Between a gear motor and a slowly turning hopper sits a countershaft. Design the pulley by which the motor drives it, 300 a year.

The motor's pulley has a pitch radius of 40 mm and turns at 80 rpm. The countershaft should turn at 64 rpm and pass up to 4.8 N m. The belt is round, 10 mm thick.

Along the shaft, from the belt's plane: the end of the shaft's bronze bush is 7.1 mm to one side, and the pulley must run against it to stop the shaft from lifting. The steel plate that carries the bush lies 7.5 mm to that same side. On the other side the shaft ends at 17 mm and a sheet cover lies at 22.5 mm. The cover's wall is 58.5 mm from the axis. The shaft is 14 mm in diameter, with a 5 × 5 × 18 mm key from 4 mm on the bush's side to 14 mm on the other. Light powder dust; the pulley must come off for a belt change.

The ratio sets the pitch radius: 40 × 80 / 64 = 50 mm. The outside diameter is 100 mm, so half the belt's section lies in a groove of 5 mm radius, and the cover's wall stays 8.5 mm from the rim and 3.5 mm from the belt.

The rim reaches 7 mm to each side of the belt's plane, which leaves 0.1 mm to the bush and 0.5 mm to the plate around it. A 28 mm hub carries on to 15 mm on the free side and covers the key's full length.

It is turned from 6061-T6 bar and broached for the key. At 4.8 N m the key presses with 4,800 / 7 = 690 N on about 13 × 2 mm, or 26 MPa, which this aluminium takes easily. An M5 hole in the hub, 10.5 mm from the belt's plane, holds a set screw that bears on the key. With the cover off, loosening that one screw lets the pulley slide off.

The model, in CadQuery:

```python
"""Counter pulley."""

import cadquery as cq

CORD = 10
COUNTER_PULLEY_R = 50
STIR_D, CORD_RIM, CORD_SCREW, CORD_HUB = 14, 7, 10.5, 15  # round belts' pulleys: bore, and from the groove their face, set screw and hub
HUB_D, SCREW_D = 28, 5
width, deep = 5, 2.3  # DIN 6885: b, t2
edge = 0.5
r = COUNTER_PULLEY_R

# Rim with its cord groove, hub and bore
pulley = (
    cq.Workplane("XZ")
    .moveTo(STIR_D / 2, -CORD_RIM)
    .lineTo(r - edge, -CORD_RIM)
    .lineTo(r, -CORD_RIM + edge)
    .lineTo(r, -CORD / 2)
    .threePointArc((r - CORD / 2, 0), (r, CORD / 2))
    .lineTo(r, CORD_RIM)
    .lineTo(HUB_D / 2, CORD_RIM)
    .lineTo(HUB_D / 2, CORD_HUB - edge)
    .lineTo(HUB_D / 2 - edge, CORD_HUB)
    .lineTo(STIR_D / 2, CORD_HUB)
    .close()
    .revolve(360, (0, 0), (0, 1))
)

# Keyway toward +x
keyway = (
    cq.Workplane("XY", origin=(0, 0, -CORD_RIM))
    .box(STIR_D / 2 + deep, width, CORD_RIM + CORD_HUB, centered=(False, True, False))
)
pulley = pulley.cut(keyway)

# Tapped hole over the key
screw = (
    cq.Workplane(cq.Plane(origin=(0, 0, CORD_SCREW), xDir=(0, 0, 1), normal=(1, 0, 0)))
    .circle(SCREW_D / 2)
    .extrude(60)
)
pulley = pulley.cut(screw)

result = pulley
```
